Loose rhinestones must lie in a known grid so that a vacuum nozzle can pick them one at a time. This part makes that grid. It stays for good in a flat-bottomed well of an aluminium tray.

From the well's centre, the well measures 66 × 92 mm with 8 mm corner radii, and it is 2.5 mm deep. Its rim has to keep stones in while they are brushed about, so leave at least 1.5 mm of it.

Stones are 3.0 to 3.2 mm across and 1.2 mm high. The nozzle's tip is 2.6 mm in diameter and centres a stone that lies a little off. We want at least 180 stones in each well. There are 16 wells in a machine, so 2,400 parts a year.

A thin sheet with through holes makes every pocket at once: the well's floor is the bottom, and the sheet's thickness, with the film under it, is the depth. Laser cutting suits 192 holes in each of 2,400 parts better than milling blind pockets.

The sheet is 0.91 mm 5052 aluminium. With 0.05 mm of film under it, the pocket is 0.96 mm deep. A 1.2 mm stone stands 0.24 mm proud, so the nozzle touches the stone and not the sheet, and 1.54 mm of rim remains above.

Holes are 3.3 mm, which gives the largest stone 0.1 mm and the smallest 0.3 mm of play. At 5 mm pitch, 12 × 16 holes fit with 1.7 mm of metal between them.

The outline is 65.9 × 91.9 mm with the well's corner radius. The well's wall therefore locates it within 0.05 mm each way while film adhesive bonds it down. The film is laid only in 3 mm strips along the four edges, where at least 3.8 mm of metal lies outside the holes: stones would stick to any film left bare in a pocket. It is tumbled to take off burrs, then anodised.

CAD program (CadQuery, mm):

```python
"""Sieve. Bonded on a well's floor with film adhesive, each of its holes is the pocket of one stone."""

import cadquery as cq

POCKET_D, POCKET_DEPTH, POCKET_PITCH, POCKET_GRID = 3.3, 0.91, 5, (12, 16)  # for SS12 stones, 3.0 to 3.2 mm
TRAY_WELL = (66, 92)
WELL_R = 8
SIEVE_PLAY = 0.1


sieve = (
    cq.Workplane("XY")
    .box(TRAY_WELL[0] - SIEVE_PLAY, TRAY_WELL[1] - SIEVE_PLAY, POCKET_DEPTH, centered=(True, True, False))
    .edges("|Z")
    .fillet(WELL_R)
    .faces(">Z")
    .workplane(origin=(0, 0, POCKET_DEPTH))
    .rarray(POCKET_PITCH, POCKET_PITCH, *POCKET_GRID)
    .hole(POCKET_D)
)

result = sieve
```
